A lifting carriage hangs on a toothed belt, HTD 8M, 50 mm wide. The belt is open, and its two ends meet at the carriage. Your part grips their teeth against a seat, whose recess, 51 mm wide and 2.2 mm deep, takes the belt's back. It also stops the carriage at both ends of travel, and carries a cable chain's arm.

Datum: the belt's tooth-side face, at the middle of the grip; depth runs into the column. Four M6 screws come from the seat at x ±32, z ±40 mm. Rubber buffers of 25 mm diameter stand above and below, centred at x 0, depth 38.4 mm. The arm is held from behind by two M6 screws at x ±18, z 0. The column's slot is 90 mm wide, and the belt's return run passes at a depth of 110 mm.

The drive can pull 1,880 N through one belt. Dusty air. Yearly need: 480.

One block does all three jobs. The buffers reach from 25.9 to 50.9 mm deep, so a depth of 56 mm covers them whole with 5 mm to spare and stays far from the return run. The block is 80 mm wide, which leaves 5 mm each side in the slot, and 100 mm high.

Twelve grooves at 8 mm pitch take six teeth of each belt end. At 1,880 N that is 313 N a tooth. They are 3.4 mm deep and run out past both edges of the belt. An HTD 8M tooth is about 5.15 mm wide at its root and filleted there: in a 5 mm groove with sharp mouths it would jam by 0.15 mm, and the edges would bite into its root. So the grooves are 5.4 mm wide, as in a pulley, and their mouths are rounded to 0.8 mm, which leaves 1 mm of flat between neighbours.

The four clamp threads and the two for the arm are blind, 16 mm deep, from opposite faces. Through holes would be 56 mm long for no gain.

I mill it from 6061 aluminium: the block rides on the carriage, so its weight is lifted on every stroke, and the grooves cut easily with a 5 mm cutter, which reaches the 5.4 mm with a pass along each flank. A corner-rounding cutter then follows their mouths.

The part in FreeCAD (millimetres):

```python
"""Lift belt jaw.

The origin is at the middle of the arm's face, and z points at the belt. The brief's datum is at z = 56,
so its depth is 56 - z here, and its z is y here.
"""

import FreeCAD as App
import Part
from FreeCAD import Vector

Z = Vector(0, 0, 1)
PITCH = {3: 0.5, 4: 0.7, 5: 0.8, 6: 1, 8: 1.25, 10: 1.5, 12: 1.75, 14: 2, 16: 2}


def grid(xs, ys, zs):
    return tuple((x, y, z) for x in xs for y in ys for z in zs)


def pair(half, middle=0):
    return (middle - half, middle + half)


def row(count, pitch):
    return [(k - (count - 1) / 2) * pitch for k in range(count)]


def pilot_of(d, depth):
    """Diameter and depth of the drill that goes ahead of a tap."""
    return round(d - PITCH[d] + 0.01, 1), depth + 3 * PITCH[d]


BELT_W = 50
BELT_PITCH = 8
CLAMP_W, CLAMP_L, CLAMP_SCREWS = 80, 100, grid(pair(32), pair(40), [0])
LIFT_JAW_T = 56
GROOVE_D = 5.4  # as in a pulley: a tooth is about 5.15 wide at its root
GROOVE_DEPTH = 3.4
MOUTH_R = 0.8  # clears the fillets at the teeth's roots
GROOVES = row(12, BELT_PITCH)  # six teeth of each end of a belt
ARM_SCREWS = grid(pair(18), [0], [0])


def on_top(points, z, x=0, y=0):
    return [(p[0] + x, p[1] + y, z) for p in points]


def drill(part, *sets):
    """Cuts sets of blind tapped holes into a part."""
    for d, depth, points, out in sets:
        pilot_d, pilot_depth = pilot_of(d, depth)
        for point in points:
            part = part.cut(Part.makeCylinder(d / 2, depth, Vector(*point), -out))
            part = part.cut(Part.makeCylinder(pilot_d / 2, pilot_depth, Vector(*point), -out))
    return part


def groove(y, z):
    """A slot along x that goes down from z."""
    x, r = BELT_W / 2, GROOVE_D / 2
    a, b = Vector(-x, y - r, z), Vector(x, y - r, z)
    c, d = Vector(x, y + r, z), Vector(-x, y + r, z)
    outline = Part.Wire([
        Part.LineSegment(a, b).toShape(),
        Part.Arc(b, Vector(x + r, y, z), c).toShape(),
        Part.LineSegment(c, d).toShape(),
        Part.Arc(d, Vector(-x - r, y, z), a).toShape(),
    ])
    return Part.Face(outline).extrude(Vector(0, 0, -GROOVE_DEPTH))


def jaw_holes(thickness):
    return 6, 16, on_top(CLAMP_SCREWS, thickness), Z


def belt_jaw(thickness, *holes):  # its grooves take the belt's teeth
    jaw = Part.makeBox(CLAMP_W, CLAMP_L, thickness, Vector(-CLAMP_W / 2, -CLAMP_L / 2, 0))
    for y in GROOVES:
        jaw = jaw.cut(groove(y, thickness))
    mouths = [
        e for e in jaw.Edges
        if abs(e.CenterOfMass.z - thickness) < 0.001
        and abs(e.CenterOfMass.x) < CLAMP_W / 2 - 1
        and abs(e.CenterOfMass.y) < CLAMP_L / 2 - 1
    ]
    jaw = jaw.makeFillet(MOUTH_R, mouths)
    return drill(jaw, jaw_holes(thickness), *holes)


JAW_ARM_TAPS = (6, 16, ARM_SCREWS, -Z)

result = belt_jaw(LIFT_JAW_T, JAW_ARM_TAPS)
Part.show(result)
```
